The magnetic core of a 1 kVA, 50 Hz transformer is built up 90 mm deep from thin packets, pushed through the coil from alternate ends. This is the three-legged packet; a straight bar closes its leg ends.

Measured from the middle leg's centreline:
- Coil: bore 50.5 x 90.5 mm, 88.5 mm across outside, 72.4 mm high, with a 1 mm insulating sheet at each end. Leave at least 5 mm on each side to wedge it.
- Closing bar: 150 x 25 mm, same thickness, to be made from the same strip if possible.
- Clamp screws: in 6.5 mm tubes at ±62.5 mm, 12.5 mm in from the back edge.
- Flux: 1.25 V a turn at 50 Hz, peak density no more than 1.4 T, with low eddy loss.
- Quantity: 116,000 packets a year.

The flux needs 1.25 / (4.44 x 50 x 1.4) = 0.0040 m² of steel in the middle leg. A 50 mm leg fits the bore with 0.5 mm of play, and 87 mm of net steel in the 90 mm stack gives 0.00435 m², so 1.29 T.

Each outer leg and the back carry half the flux, so they are 25 mm. The windows are 25 x 75 mm. They leave 5.75 mm beside the coil for wedging, and 0.6 mm along it, so the coil never holds the joints open.

These proportions waste almost nothing: two Es stamped leg to leg leave two slots of 25 x 150 mm, which are exactly two closing bars.

M400-50A sheet, 0.5 mm thick and insulated, keeps eddy currents small. Three sheets make a packet of about 1.55 mm. That means fewer insertions than single sheets, and every joint is still bridged by the next packet. The two screw holes are 7 mm, in the back's corners.

The model, in build123d:

```python
"""Core E packet."""

from build123d import *

CORE_W = 150
LEG = CORE_W / 6  # outer legs, yokes and the width of a window
TONGUE, WINDOW_H, CORE_H = 2 * LEG, 3 * LEG, 5 * LEG
WINDOW_X = (TONGUE + LEG) / 2
STACK = 90
LAMINATION, STACKING_FACTOR = 0.5, 0.97
PACKETS = int(STACK * STACKING_FACTOR / (3 * LAMINATION))  # interleaved three by three
PACKET = STACK / PACKETS
BOLT_X, BOLT_Z = CORE_W - LEG, CORE_H - LEG
BOLT_HOLE = 7  # clears the clamp screws' 6.5 tubes

with BuildPart() as packet:
    with BuildSketch(Plane.XZ):
        with Locations((0, -LEG / 2)):
            Rectangle(CORE_W, CORE_H - LEG)
        with GridLocations(2 * WINDOW_X, 0, 2, 1):
            Rectangle(LEG, WINDOW_H, mode=Mode.SUBTRACT)
        with Locations((0, -BOLT_Z / 2)), GridLocations(BOLT_X, 0, 2, 1):
            Circle(BOLT_HOLE / 2, mode=Mode.SUBTRACT)
    extrude(amount=PACKET / 2, both=True)

result = packet.part
```
